The front foot of the cabinet should glow pink across its full 480 mm width. You are designing the bar that does this, fixed under the front edge of the steel floor and lit by an LED strip 400 long, 8 wide and 2 thick.

Measured from the floor's front edge and underside:
- two M4 nuts in the floor, 150 mm either side of the middle and 12 mm back
- caster plates begin 27 mm back
- the front casters' brake pedals swing under the bar, with their tops 11 mm below the floor

Rooms vary by 30 °C over the year, and shoes will knock it. One per machine, 500 a year.

Light fed into one long edge has to come out at the opposite one, which suits pink acrylic strip. It needs only sawing to length and two holes drilled in a jig.

The bar is 480 by 24 by 10 mm. Ten millimetres takes the 8 mm LED strip on the rear edge and stays 1 mm above the pedals. With the bar 24 deep and the strip 2 thick, there is 1 mm left before the caster plates. The screws then sit on the bar's centre line.

Acrylic grows more than steel: 150 mm × 0.00006 × 30 °C is about 0.3 mm at each screw. The holes are therefore 5 mm for M4, with 0.5 mm of play all round, so the bar can move without cracking at the screws.

With a 400 mm strip, the bar's ends would stay dim. Light entering acrylic runs at most 42° off square, so over the 24 mm depth it spreads 24 mm × tan 42° = 22 mm sideways, but that strip stops 40 mm short of each end. The last 18 mm at each end would get only stray light. The strip's designer is therefore asked for one 480 mm long, with the same 8 by 2 mm section. This must be settled before the bar is made: with the strip as given, the foot doesn't glow across its full width. It fits along the same rear edge, still 1 mm clear of the caster plates, and the bar needs no change for it. The model below draws only the bar.

The model, in CadQuery:

```python
"""Floor light bar. The origin is the middle of the bar's underside, 12 mm behind the floor's front edge and 10 mm below the floor's underside."""

import cadquery as cq

HX = 240
BAR_W = 24
BAR_T = 10
BAR_SCREW = 150
BAR_HOLE = 5


def two(pitch, centre=(0, 0)):
    return [(centre[0] + i * pitch / 2, centre[1]) for i in (-1, 1)]


BAR_HOLES = two(2 * BAR_SCREW)
length = 2 * HX

result = (
    cq.Workplane("XY")
    .box(length, BAR_W, BAR_T, centered=(True, True, False))
    .faces(">Z")
    .workplane(origin=(0, 0, BAR_T))
    .pushPoints(BAR_HOLES)
    .hole(BAR_HOLE)
)
```
